A milling machine keeps its cutters in a raised rack at the back of the bed. The rack stands on two supports, 400 mm apart, and this part is one of them.

Heights are measured from the top of the shelf between bed and rack:

- The shelf is 10 mm thick, with a 14 mm through hole at each support.
- Below it, the bed has a 14 mm seat, 3.5 mm deep, on the same axis.
- The rack's underside is at +28 mm and has a 14 mm seat, 3.5 mm deep.
- An M8 screw passes down through rack, support and shelf into the bed, and clamps them with up to 10 kN.
- The supports alone locate rack and shelf on the bed. The spindle finds each cutter by position, so sideways play must stay below 0.1 mm per joint.
- Surroundings: chips and oil mist.
- Two are needed a year.

The support has to space, locate and let a screw through, so a turned sleeve does all three. I choose aluminium 6061-T6, which turns easily and needs no coating in oil mist.

The body is 20 mm in diameter and 28 mm long between its shoulders. A 9 mm bore clears the M8 screw.

Both ends have 13.94 mm spigots, which leave 0.06 mm of play in the 14 mm seats. The lower spigot is 13 mm long: it passes through the 10 mm shelf and enters the bed by 3 mm, so one diameter lines up both. The upper one is 3 mm long. Each stops 0.5 mm short of its seat's floor, so that the shoulders carry the clamping force.

After the 0.5 mm chamfers, a shoulder bears between 14 and 19 mm in diameter, on 130 mm². At 10 kN that is 77 MPa, well within this alloy's strength. The spigots' ends are chamfered too, to enter easily.

CAD program (FreeCAD, mm):

```python
"""Rack post."""

import FreeCAD as App
import Part
from FreeCAD import Vector

CLEARANCE = {3: 3.4, 4: 4.5, 5: 5.5, 6: 6.6, 8: 9}
LEAD_IN = 0.5
RACK_POST_D = 20
RACK_POST_L = 28
POST_SPIGOT_D = 13.94
POST_SPIGOT_L = 3
SHELF_T = 10


def turned(profile):
    """Revolves (radius, z) corners about z."""
    points = [Vector(r, 0, z) for r, z in profile]
    section = Part.Face(Part.makePolygon(points + points[:1]))
    return section.revolve(Vector(0, 0, 0), Vector(0, 0, 1), 360)


def post_end(shoulder, way, length):
    """From the end of a spigot to the post's outside."""
    r, end = POST_SPIGOT_D / 2, shoulder + way * length
    return [(r - LEAD_IN, end), (r, end - way * LEAD_IN), (r, shoulder), (RACK_POST_D / 2 - LEAD_IN, shoulder), (RACK_POST_D / 2, shoulder - way * LEAD_IN)]


POST_FOOT, POST_HEAD = post_end(0, -1, SHELF_T + POST_SPIGOT_L), post_end(RACK_POST_L, 1, POST_SPIGOT_L)

post = turned([(CLEARANCE[8] / 2, POST_FOOT[0][1]), *POST_FOOT, *POST_HEAD[::-1], (CLEARANCE[8] / 2, POST_HEAD[0][1])])

result = post
Part.show(result)
```
